- Holds the drive-end ball bearing of a lead screw and closes the hole through which it is reached.
- Datum: the screw's axis, and the inner face of a 10 mm end plate.
- End plate: 30 mm hole on the axis, with a 26 mm wide opening running out of one side for a belt. M4 threads 22 mm above and below the axis.
- Bearing 608 (8 x 22 x 7), pressed on the screw, its inner side level with the datum face. The screw ends level with the bearing's outer side.
- The far bearing takes all thrust; this one must stay free endwise.
- Radial load up to 100 N from the belt.
- Must come off from outside, to change the belt.
- 300 a year, in a dry but unsealed housing.

Since the end plate's hole is open on one side, the cap has to centre itself on the remaining 240 degrees. A 29.96 mm spigot, as long as the plate is thick, does that.

The cap is milled from 6061, with spigot and bearing seat cut in one set-up so that they run true to each other. The seat is 22.01 mm, a sliding fit, and 7.2 mm deep. That leaves the 7 mm bearing 0.2 mm endwise, so the screw isn't trapped between its two bearings.

Behind the seat, a 19.5 mm relief goes 1.3 mm deeper. It supports only the outer ring and keeps the turning screw's end clear.

A 3 mm flange, 56 by 34 mm with round ends, carries two 4.5 mm holes for the M4 screws. It stays outside the plate, so two screws free the cap.

The model, in OpenSCAD:

```openscad
// Bearing cap.

$fn = 96;

CLEAR_M4 = 4.5;
LEAD_IN = 0.4;
PLATE_T = 10;
BEARING_OD = 22;
BEARING_W = 7;
BEARING_RELIEF = 19.5;
BEARING_SLIP = BEARING_OD + 0.01;
BEARING_FLOAT = 0.2;
HATCH_D = 30;
HATCH_PLAY = 0.04;
HATCH_W = 34;
HATCH_L = 56;
HATCH_T = 3;
HATCH_SCREW = 22;
SIDES = [-1, 1];
EPS = 0.01;


// Hole up from z = 0, with a 45 degree lead-in.
module hole(d, depth, lead = 0) {
    translate([0, 0, -EPS])
        cylinder(d = d, h = depth + EPS);
    if (lead > 0)
        translate([0, 0, -EPS])
            cylinder(r1 = d / 2 + lead + EPS, r2 = d / 2, h = lead + EPS);
}

module spigot() {
    r = (HATCH_D - HATCH_PLAY) / 2;
    rotate_extrude()
        polygon([
            [0, 0],
            [r - LEAD_IN, 0],
            [r, LEAD_IN],
            [r, PLATE_T + EPS],
            [0, PLATE_T + EPS]
        ]);
}

module flange() {
    translate([0, 0, PLATE_T])
        linear_extrude(HATCH_T)
            hull()
                for (s = SIDES)
                    translate([s * (HATCH_L - HATCH_W) / 2, 0])
                        circle(d = HATCH_W);
}

module cap() {
    difference() {
        union() {
            spigot();
            flange();
        }
        hole(BEARING_SLIP, BEARING_W + BEARING_FLOAT, LEAD_IN);
        hole(BEARING_RELIEF, BEARING_W + 1.5);
        for (s = SIDES)
            translate([s * HATCH_SCREW, 0, PLATE_T])
                hole(CLEAR_M4, HATCH_T + EPS);
    }
}

cap();
```
